- Carries the head of a cup dispenser above a deck and lets a robot take cups from under it.
- Datum: middle of the back edge, on the deck; x toward the robot, y across.
- Below: a steel plate, 4 mm thick, 158 mm in x and 340 mm in y, with 16 mm radii at its back corners.
- Above: the head's steel floor, its underside at 214 mm.
- Cups come down at x 119, y ±75. The robot enters from the front; its open fingers need the space from y −145 to 145.
- Load: 80 N from the head and its cups, centred at about x 125.
- In customers' view, wiped daily.
- 150 a year.

The robot needs the front open, and the load needs support on both sides of x 125. A U in plan gives both: a back 340 mm wide and two side walls running forward to x 158, past the load's centre.

It is one strip of 1.5 mm DC01, laser-cut and bent twice, then welded and powder-coated. The outer radius of 16 mm matches the base plate's corners, so the lower seam is even, and soft corners are easy to wipe. Square, as the laser leaves them, the front edges of the side walls could cut the hand that wipes them, and would hold powder poorly. So they are broken by 0.3 mm on both faces before coating.

The strip is 210 mm high, from the base plate's top at 4 mm to the head at 214 mm. The inner faces lie at y ±168.5, which leaves 23.5 mm beyond the space the fingers need.

Strength is not critical. The wall's section is over 900 mm², so 80 N presses it with less than 0.1 MPa on average. The load stands about 86 mm forward of the section's centre, which lies at x 39, and this raises the stress at the front edges to about 0.4 MPa. The side walls are held at foot, head and bend, and would buckle there only above about 17 MPa. The bends keep the thin sheet upright and square.

CAD program (build123d, mm):

```python
"""Cup pedestal."""

import math
from types import SimpleNamespace
from build123d import *

UP = (0, 0, 1)


def outline(points, plane=Plane.XY):
    """A sketch through corners (u, v), or (u, v, radius) where one is rounded."""
    with BuildSketch(plane) as sketch:
        with BuildLine():
            Polyline(*[p[:2] for p in points], close=True)
        make_face()
        for u, v, r in (p for p in points if len(p) == 3):
            fillet(sketch.vertices().sort_by_distance((u, v, 0))[0], r)
    return sketch.sketch


def strip(points, t, plane=Plane.XY):
    """The section of a bent sheet. Points run counter-clockwise along one face and the metal lies to their left; (u, v, radius) gives that face's radius at a bend."""
    ways = [(Vector(b[:2]) - Vector(a[:2])).normalized() for a, b in zip(points, points[1:])]
    other = []
    for p, a, b in zip(points, ways[:1] + ways, ways + ways[-1:]):
        q = Vector(p[:2]) + Vector(-a.Y - b.Y, a.X + b.X) * (t / (1 + a.dot(b)))
        other.append((q.X, q.Y, *(r - math.copysign(t, a.cross(b).Z) for r in p[2:])))
    return outline([*points, *other[::-1]], plane)


def sweep_to(section, way, length, mode=Mode.ADD):
    extrude(section, length, dir=way, mode=mode)


def across_z(z):
    return Plane.XY.offset(z)


SKIN = 1.5
EDGE = 0.3
DECK_Z = 1058
CUPS = SimpleNamespace(at=Pos(-672, 320, DECK_Z), depth=340, leg=158, head=262, tube_x=119, pitch=150, sensor=(128, 152), ring=(60, 72))  # a 16 oz cup, 135 high, comes out under the next
DISPENSER_BASE_T = 4
HEAD_Z = 214
BACK_R = 16
kind = CUPS

y = kind.depth / 2
with BuildPart() as part:
    sweep_to(strip([(kind.leg, y), (0, y, BACK_R), (0, -y, BACK_R), (kind.leg, -y)], SKIN, across_z(DISPENSER_BASE_T)), UP, HEAD_Z - DISPENSER_BASE_T)
    chamfer(part.edges().filter_by(Axis.Z).group_by(Axis.X)[-1], EDGE)  # the front edges, broken on both faces before coating

result = part.part
```
